Closes the rear of a pneumatic cutter's cylinder and brings in the air. Datum: the body's rear face.
- The body is 55.95 mm outside. Inside it has a seal seat 52.6 mm wide and 3 mm deep, then an M52 × 1 thread that ends 13 mm in.
- At rest the piston's 49.85 mm back face lies 12 mm inside the datum and needs a stop there. A boss on it, 34 mm wide, reaches back a further 10.5 mm. A spring presses the piston back with 75 N, and is slack only 56 mm further back.
- One hose connects by G1/8, either straight behind or from the side. A socket plug 8 mm long shuts the unused port.
- A bracket bolts to the rear face by two M6 screws, 40 mm apart.
- The cap must pass a 56 mm ring, and come off with a spanner.
- Pressure is 6 bar.
- Make 1,500 a year.

A threaded spigot does three jobs: it holds the cap, its end stops the piston 12 mm in, and its 42 mm hollow takes the piston's boss. The pressure's push is 0.6 × π/4 × 52.6² = 1,300 N, a light load for a 52 mm thread.

The O-ring sits in a groove at the shoulder. Its 1.5 mm cord is pressed into 1.2 mm, a squeeze of 20%, and it meets the seat without crossing the body's thread.

Behind the shoulder the cap is 21 mm long. That takes a G1/8 port on the axis and another in the side, joined by 5 mm airways. The M6 holes are threaded 12 mm deep and end short of the hollow, so they can't leak. Two flats, 46 mm apart and 14 mm long, take the spanner; the side port lies on the round part between them. There the surface falls away by 0.8 mm under a 13 mm washer, which would leak, so the port has a spot face 15 mm wide and 1.1 mm deep. A parallel G1/8 fitting with a collar of up to 14 mm seals on it with its washer, and 8.9 mm of thread is left below.

The thread lets go when the cap is 9 mm out, and the spring still pushes with 75 × 47/56 = 63 N, enough to throw the cap off. Whoever unscrews it must first vent the air, then press on the cap through the last turns and let it out slowly until the spring is slack.

It is turned from 6061-T6, then milled, tapped and anodised.

The part in build123d (millimetres):

```python
"""Cap 56."""

import math
from types import SimpleNamespace
from build123d import *

FIT = 0.05  # off a shaft that turns or is pinched
SLIP = 0.1  # off a shaft whose seat has no slit
DRILL_POINT = 118
PITCH = {4: 0.7, 5: 0.8, 6: 1}
PIN_FLOAT = 0.2  # the nut is run tight against the pin's shoulder, which stands so far out of the cheek that the slot is never drawn shut
SIDE_PLAY = 0.1  # jaws in the nose slot
CONE_ANGLE = 11.5
CONE_SPARE = 2
CROWN_SPARE = 3
POCKET_PLAY = 1
BEVEL_START = 2.5
THREAD_PITCH = 1  # cap thread
CAP_GLAND = 1.2
CAP_GROOVE_W = 2.2
BOSS_GAP = 1.5
CAP_CHAMFER = 1
PORT_D = 9.73
PORT_CORE = 8.8
PORT_DEPTH = 10
PORT_DRILL_DEPTH, AIRWAY_D, PORT_ANGLE = 12, 5, 20
PORT_SPOT_D, PORT_SPOT_DEPTH = 15, 1.1  # the side port's flat seat for a washer; the round falls away by 1.02 across it
MOUNT_ANGLE = 45
NUT_H = 5
SOCKET_DEPTH = 11  # of the low base
N56 = SimpleNamespace(
    name="56", barrel=56, front=-10, front_d=27, nose_end=29, nose_r=78, seam=137,
    knurls=(52, 108.5), knurl_w=8, knurl_teeth=90,
    cheeks=33, cove_x=15, slot_end=16, nut_groove=None, pin_side=1, pin_proud=1.4,
    bore=50, pilot_d=25, throat_d=40, throat_x=26, seat_x=29, pocket_w=43.5, pocket_r=4.2, thread=52, seal_d=52.6,
    cap_l=21, flats=46, flats_l=14, port_x=8.5,
    spigot_l=12, hollow_d=42, mount=6, mount_pitch=40, mount_depth=12,
    thick=17, wide=35, hub=36, shank=13, opening=7.5, tip=61, tip_w=10.5, taper_x=44, crank=33, crank_angle=25,
    step=((24, 4.2), (44, 7.5), (61, 5.8)), lap_gap=0.6, lap_half=19, lap_angle=20, gullet_r=4, gullet_depth=1,
    lap_r=2.5, lap_sink=0.75,
    bevel_w=3, bevel_angle=37, cove=((8.2, 4.4), (11.4, 10.2)), rim_lean=12,
    touch_x=78.5, tail_r=6, tail_gap=1.5, crown_r=25,
    bush_d=10.5, bush_seat=9, bush_head=14, bush_head_h=2.5,
    spring_x=25, spring_reach=11.5,
    jaw_spring=SimpleNamespace(outer=7, wire=0.8, coils=14, free=29.5),  # 8 to 17 N, 300 to 610 MPa
    stroke=39, reserve=5.5, cone_x=81, mouth_angle=21, knee_r=60, skirt_d=38.5, rim_l=10, band_d=34, band_l=8, cone_press=0.06,
    lands_l=20, boss_d=34, well_d=28,
    spring=SimpleNamespace(outer=45.5, wire=2.8, coils=6, free=132),  # 75 to 127 N; it swells by 1 at most
    clamp_af=69, clamp_t=25, clamp_top=38.5, clamp_bottom=31.5, clamp_ridge=9, slit=1,
    screw=5, screw_l=20, screw_z=33, screw_seat=10.5, spot_d=10, stem_d=20 - FIT, stem_end=73.5,
    newtons=1178, cut_newtons=2744,
)
N45 = SimpleNamespace(
    name="45", barrel=45, front=-8.5, front_d=23.5, nose_end=26, nose_r=61, seam=103.5,
    knurls=(38.5, 82), knurl_w=6, knurl_teeth=72,
    cheeks=27, cove_x=11.5, slot_end=13.5, nut_groove=SimpleNamespace(wide=7.5, floor=11.2, end=7), pin_side=-1, pin_proud=0.7,
    bore=40, pilot_d=20, throat_d=32, throat_x=20.5, seat_x=23.5, pocket_w=34.5, pocket_r=3.2, thread=42, seal_d=42.6,
    cap_l=19.5, flats=38, flats_l=13, port_x=8,
    spigot_l=10, hollow_d=32, mount=5, mount_pitch=30, mount_depth=10,
    thick=12, wide=28, hub=28, shank=11, opening=9, tip=43, tip_w=3, taper_x=19, crank=30.5, crank_angle=40,
    step=None, lap_gap=0.6, lap_half=8.5, lap_angle=0, gullet_r=2.5, gullet_depth=1.7,
    lap_r=2, lap_sink=0.85,
    bevel_w=2.5, bevel_angle=45, cove=((7, 5.3), (9.3, 9.5)), rim_lean=12,
    touch_x=58.5, tail_r=4.5, tail_gap=1.2, crown_r=18,
    bush_d=9.5, bush_seat=8, bush_head=12, bush_head_h=2,
    spring_x=19.5, spring_reach=10,
    jaw_spring=SimpleNamespace(outer=5.5, wire=0.6, coils=15, free=25),  # 4 to 9 N, 250 to 580 MPa
    stroke=28.5, reserve=4.5, cone_x=61, mouth_angle=24, knee_r=30, skirt_d=30.5, rim_l=7, band_d=26.5, band_l=6, cone_press=0.05,
    lands_l=16, boss_d=26, well_d=20,
    spring=SimpleNamespace(outer=36, wire=2.2, coils=5, free=98),  # 54 to 90 N; it swells by 1 at most
    clamp_af=53, clamp_t=21, clamp_top=31, clamp_bottom=25.5, clamp_ridge=6, slit=2,
    screw=4, screw_l=16, screw_z=26.5, screw_seat=7.5, spot_d=8, stem_d=20 - SLIP, stem_end=45 + SOCKET_DEPTH,
    newtons=754, cut_newtons=1372,
)
WASHER_H = 0.8  # ISO 7089 M4
LOCK_WASHER_H = 1.2
LOW_BASE_T = 13
POST_L, POST_LIFT, FLANGE_T, EAR_Z = 150, 1, 3.5, 14
LINK_STEM = 27.5
TILT = 20.5
STEM_SWIVEL = 14.5
BARREL_Z = 51.5
BARREL_X = 82.5
BARREL_ROLL = 8
CAP_ROLL = 25
LOW_PLACE, LOW_YAW, LOW_SWIVEL, LOW_BARREL_X, LOW_CAP_ROLL = (44.5, -83.5), -23, 51, 59.5, 187


def sin(angle):
    return math.sin(math.radians(angle))


def cos(angle):
    return math.cos(math.radians(angle))


def tan(angle):
    return math.tan(math.radians(angle))


def point_depth(d, angle=DRILL_POINT):
    return d / 2 / tan(angle / 2)


for n in (N56, N45):
    n.radius = (n.barrel - FIT) / 2
    n.slot = n.thick + SIDE_PLAY
    n.pilot_x = n.throat_x - (n.throat_d - n.pilot_d) / 2
    n.piston_x = n.seam - n.spigot_l  # the piston's back, at rest on the cap
    n.boss_l = n.spigot_l - BOSS_GAP
    n.spring_l = n.piston_x - n.lands_l - n.seat_x
    n.stop_x = n.piston_x - n.lands_l - n.stroke - n.reserve
    # The centre of a tail's crown, with the jaws shut and open; the cone's two slopes touch the crown there
    n.crown_x, n.crown_y = n.touch_x - n.crown_r * sin(CONE_ANGLE), n.tail_gap + n.tail_r - n.crown_r * cos(CONE_ANGLE)
    open_x, open_y = n.crown_x * cos(n.opening) - n.crown_y * sin(n.opening), n.crown_x * sin(n.opening) + n.crown_y * cos(n.opening)
    n.crown_end = n.mouth_angle + n.opening + CROWN_SPARE
    n.mouth_r = open_y + n.crown_r / cos(n.mouth_angle) + (open_x - n.cone_x) * tan(n.mouth_angle)
    n.cone_l = n.touch_x + n.stroke + n.reserve + CONE_SPARE - n.cone_x
    n.end_r = n.tail_gap + n.tail_r - (n.reserve + CONE_SPARE) * tan(CONE_ANGLE)
    n.knee_x = (n.mouth_r - n.end_r - n.cone_l * tan(CONE_ANGLE)) / (tan(n.mouth_angle) - tan(CONE_ANGLE))
    n.pocket_d = n.jaw_spring.outer + POCKET_PLAY
    n.edge_x = n.crank + BEVEL_START * cos(n.crank_angle)  # where the edge begins, and the rated force is given
    # The centre of the gullet, which runs into the hub without a corner; the land begins at its rim
    n.gullet_y = n.gullet_r - n.gullet_depth
    n.gullet_x = math.sqrt((n.hub / 2 + n.gullet_r) ** 2 - n.gullet_y ** 2)
    n.land_x = n.gullet_x + math.sqrt(n.gullet_r ** 2 - n.gullet_y ** 2)
    # The middles of the reliefs along the lap's round and straight walls
    n.relief_ring, n.relief_band = n.hub / 2 + n.lap_gap - n.lap_r, n.lap_half - n.lap_r
    n.clamp_side = n.clamp_af / 2 * tan(22.5)
    n.washer_z = (n.nut_groove.floor if n.nut_groove else n.cheeks / 2) + PIN_FLOAT
    n.nut_z = n.washer_z + (LOCK_WASHER_H if n.nut_groove else WASHER_H)
    n.shank_l = n.cheeks / 2 + n.washer_z
    n.pin_l = round(n.cheeks / 2 + n.nut_z + NUT_H + n.pin_proud, 1)
MAX = (Align.CENTER, Align.CENTER, Align.MAX)


def half_section(points, plane=Plane.XY):
    with BuildSketch(plane) as section:
        with BuildLine():
            Polyline(*points, close=True)
        make_face()
    return section.sketch


def drilled(d, depth, angle=DRILL_POINT):
    """A blind hole with its drill point, from the origin down."""
    with BuildPart() as hole:
        revolve(half_section([(0, 0), (d / 2, 0), (d / 2, -depth), (0, -depth - point_depth(d, angle))], Plane.XZ), Axis.Z)
    return hole.part


def tapped(d, core, depth, drill_depth):
    with BuildPart() as hole:
        add(drilled(core, drill_depth))
        Cylinder(d / 2, depth, align=MAX)
    return hole.part


def cap_outline(n):
    """The outside of the cap from the spigot's end back, as (x, radius); the seam is at x = 0."""
    thread, groove = n.thread / 2, n.seal_d / 2 - CAP_GLAND
    return [
        (-n.spigot_l, thread - THREAD_PITCH), (THREAD_PITCH - n.spigot_l, thread), (-CAP_GROOVE_W, thread), (-CAP_GROOVE_W, groove), (0, groove),
        (0, n.radius), (n.cap_l - CAP_CHAMFER, n.radius), (n.cap_l, n.radius - CAP_CHAMFER),
    ]


def side_port(n):
    way = Vector(0, -cos(PORT_ANGLE), sin(PORT_ANGLE))
    return Plane(Vector(n.port_x, 0, 0) + way * n.radius, x_dir=(1, 0, 0), z_dir=way)


FLIPPED = Rot(180, 0, 0)
LINK = Pos(0, 0, POST_LIFT + POST_L + FLANGE_T + EAR_Z) * Rot(0, -TILT, 0)
LOW_BASE = Pos(*LOW_PLACE, 0) * Rot(0, 0, LOW_YAW)
N56.clamp = LINK * Pos(LINK_STEM, 0, BARREL_Z) * Rot(0, 0, STEM_SWIVEL)
N56.frame = N56.clamp * Rot(BARREL_ROLL, 0, 0) * Pos(-BARREL_X, 0, 0)
N56.cap = N56.frame * Pos(N56.seam, 0, 0) * Rot(CAP_ROLL, 0, 0)
N56.pin = N56.frame
N45.clamp = LOW_BASE * Pos(0, 0, LOW_BASE_T - SOCKET_DEPTH + N45.stem_end) * Rot(0, 0, LOW_SWIVEL + 180)
N45.frame = N45.clamp * Rot(0, 0, 180) * Pos(-LOW_BARREL_X, 0, 0)
N45.cap = N45.frame * Pos(N45.seam, 0, 0) * Rot(LOW_CAP_ROLL, 0, 0)
N45.pin = N45.frame * FLIPPED
big = N56
n = big

with BuildPart() as cap:
    revolve(half_section([*cap_outline(n), (n.cap_l, 0), (0, 0), (0, n.hollow_d / 2), (-n.spigot_l, n.hollow_d / 2)]), Axis.X)
    back = Plane.YZ.offset(n.cap_l)
    # Spanner flats
    with BuildSketch(back):
        with GridLocations(0, n.flats + n.barrel, 1, 2):
            Rectangle(n.barrel, n.barrel)
    extrude(amount=-n.flats_l, mode=Mode.SUBTRACT)
    # Two G1/8 inlets, joined by the airway
    with Locations(back, side_port(n)):
        add(tapped(PORT_D, PORT_CORE, PORT_DEPTH, PORT_DRILL_DEPTH), mode=Mode.SUBTRACT)
    with Locations(back):
        Cylinder(AIRWAY_D / 2, n.cap_l, align=MAX, mode=Mode.SUBTRACT)
        with PolarLocations(n.mount_pitch / 2, 2, MOUNT_ANGLE):
            add(tapped(n.mount, n.mount - PITCH[n.mount], n.mount_depth, n.mount_depth + 3 * PITCH[n.mount]), mode=Mode.SUBTRACT)
    with Locations(side_port(n)):
        add(drilled(AIRWAY_D, n.radius), mode=Mode.SUBTRACT)
        Cylinder(PORT_SPOT_D / 2, 2 * PORT_SPOT_DEPTH, mode=Mode.SUBTRACT)

result = cap.part
```
